This plate is the chassis of a 48 kg outdoor robot, level with its wheel axles; 300 are needed a year. From the point midway between the wheels (x aft, y sideways, mm), casters bolt below at ±135, ±95 (M5, 38 square); tyres 140 × 40 pass through at y ±110, with 71 mm brakes reaching in to y ±69.5 and 42 mm axle clamps outboard, all moving 10 up and down; suspension rods stand on 9 mm ends at ±58, ±145, M5 buffers at ±36, ±145, and M5 posts at -129, ±130 and 120, ±155. M4 screws come at ±85, ±78; 156, ±12; ±106, ±85 and ±105; -150, 0; 146, 0; -90 and 86, ±135; a lidar has M3 on a 60 square at -146, 0; hoses of 16 and 23 pass at 146, -151 and 149, 154, and the cover leaves x -197 to 190 and y ±180 at x 110, from where its sides close in by 1.2° toward both ends; its inside corners have radii of 59 mm in front and 42 behind.

Everything hangs on this one piece, so I want a flat plate that takes threads anywhere: steel S235, 9.53 mm thick, laser cut, then drilled, tapped and powder coated. The threads' cores and the lidar's holes are drilled: at 3.3 to 4.2 mm they are less than half as wide as the plate is thick, too narrow for a clean laser cut.

Strength doesn't set the thickness. Between the wheel openings 132 mm of width remain. With the full 471 N at mid-span between casters 270 mm apart, the moment is 32 N m, and the stress 16 MPa. The thickness gives M5 threads nearly 12 turns without nuts, and puts about 7.9 kg where a tall robot needs it.

Each wheel opening is stepped: 79 mm wide for the brake, 150 for the tyre, and 51 for the axle clamp, where it runs out to the edge so that the axle can move. Its inner corners are rounded by 4 mm.

The four rod holes are reamed to 9 mm, since they place the rods; a play of 0.08 mm lets the wheel carrier set their exact distance. These holes and all threads are plugged for the coating, since a coat of only 0.06 mm would narrow a hole by 0.12 mm and keep the rod out. Screws from below pass the posts' and lidar's holes; the hoses get 18 and 25 mm.

The part in build123d (millimetres):

```python
"""Base plate."""

import math
from build123d import *

SIDES = (-1, 1)


def grid(dx, dy, x=0, y=0):
    """The four corners of a hole pattern."""
    return [(x + i * dx / 2, y + j * dy / 2) for i in SIDES for j in SIDES]


def circle(d, count, start=0, x=0, y=0):
    """The places on a bolt circle."""
    turns = [math.radians(start + 360 * k / count) for k in range(count)]
    return [(x + d / 2 * math.cos(t), y + d / 2 * math.sin(t)) for t in turns]


DRAFT = 1.2  # degrees
SLOPE = math.tan(math.radians(DRAFT))
FRONT = -200
PARTING = 110
RUMP = 193
HALF = 183  # half the cover's outside width at x = PARTING, where it is widest
FRONT_R = 62
BACK_R = 45
PLATE_Z, PLATE_T = 74, 9.53
PLATE_TOP = PLATE_Z + PLATE_T
WHEEL_D = 140
WHEEL_W = 40
TRACK = 220
BRAKE_D = 71
BRAKE_Z = (21.5, 40.5)
BRAKE_WELL_Y = TRACK / 2 - BRAKE_Z[1] - 3.5
CASTER_X = 135
CASTER_Y = 95
CASTER_HOLES = 38
CASTERS = grid(2 * CASTER_X, 2 * CASTER_Y)
CASTER_SCREWS = [p for x, y in CASTERS for p in grid(CASTER_HOLES, CASTER_HOLES, x, y)]
CARRIER_Y = 145
BUFFER_X = 36
GUIDE_X = 58
PILOT_D = 9
CAP_SCREW_X = 14.5
SKIRT_SCREWS = [(-150, 0), (146, 0), *grid(176, 270, -2)]
CLIFF_FEET = circle(20, 2, 90, -106)
LIDAR_X, LIDAR_HOLES = -146, 60
HOOP_X = 85
HOOP_SCREW_Y = 78
DOCK_SCREW_Y = 12
DOCK_FOOT = 156
BATTERY_SCREWS = grid(2 * HOOP_X, 2 * HOOP_SCREW_Y)
FRONT_POST, REAR_POST = (-129, 130), (120, 155)
POSTS = [(x, side * y) for x, y in (FRONT_POST, REAR_POST) for side in SIDES]
DRAIN_ENDS = [(146, -151), (149, 154)]
DRAIN_BORES = (12, 19)


def plan(inset=0, blend=0):
    """The cover's outline seen from above, drawn in by the inset."""
    with BuildSketch() as outline:
        nose, tail = HALF - inset - (PARTING - FRONT - inset) * SLOPE, HALF - inset - (RUMP - inset - PARTING) * SLOPE
        Polygon((FRONT + inset, -nose), (PARTING, inset - HALF), (RUMP - inset, -tail),
                (RUMP - inset, tail), (PARTING, HALF - inset), (FRONT + inset, nose), align=None)
        fillet(outline.vertices().group_by(Axis.X)[0], FRONT_R - inset)
        fillet(outline.vertices().group_by(Axis.X)[-1], BACK_R - inset)
        if blend:
            fillet(outline.vertices().filter_by_position(Axis.X, PARTING - 1, PARTING + 1), blend)
    return outline.sketch


def holes(table):
    """A sketch of round holes, from a table of diameter: places."""
    with BuildSketch() as pattern:
        for d, places in table.items():
            with Locations(*places):
                Circle(d / 2)
    return pattern.sketch


def on_both(*xs):
    """The places at these x on both wheel carriers' lines."""
    return [(x, side * CARRIER_Y) for side in SIDES for x in xs]


GUIDES, BUFFERS = on_both(-GUIDE_X, GUIDE_X), on_both(-BUFFER_X, BUFFER_X)
CLIFF_STANDS = [Location((0, side * CASTER_Y, PLATE_TOP), turn) for turn in (0, 180) for side in SIDES]
CLIFF_FOOT_SCREWS = [tuple((at * Pos(p)).position)[:2] for at in CLIFF_STANDS for p in CLIFF_FEET]
DOCK_FOOT_SCREWS = [(DOCK_FOOT, side * DOCK_SCREW_Y) for side in SIDES]
LIDAR_SCREWS = grid(LIDAR_HOLES, LIDAR_HOLES, LIDAR_X)
PLATE_TAPS = {5: CASTER_SCREWS + BUFFERS, 4: SKIRT_SCREWS + BATTERY_SCREWS + DOCK_FOOT_SCREWS + CLIFF_FOOT_SCREWS}
PLATE_HOLES = {5.5: POSTS, 3.6: LIDAR_SCREWS}

inner, outer = (TRACK / 2 + side * (WHEEL_W / 2 + 3.5) for side in SIDES)
brake, tyre, axle = BRAKE_D / 2 + 4, WHEEL_D / 2 + 5, CAP_SCREW_X + 11
well = [(brake, BRAKE_WELL_Y), (brake, inner), (tyre, inner), (tyre, outer), (axle, outer), (axle, HALF)]
with BuildPart() as plate:
    with BuildSketch() as outline:
        add(plan(8))
        with BuildSketch(mode=Mode.SUBTRACT):
            Polygon(*well, *((-x, y) for x, y in well[::-1]), align=None)
            mirror(about=Plane.XZ)
        fillet(outline.vertices().filter_by_position(Axis.X, -80, 80), 4)
        for table in (PLATE_TAPS, PLATE_HOLES, {PILOT_D: GUIDES}, {bore + 6: [at] for bore, at in zip(DRAIN_BORES, DRAIN_ENDS)}):
            add(holes(table), mode=Mode.SUBTRACT)
    extrude(amount=PLATE_T)

result = plate.part
```
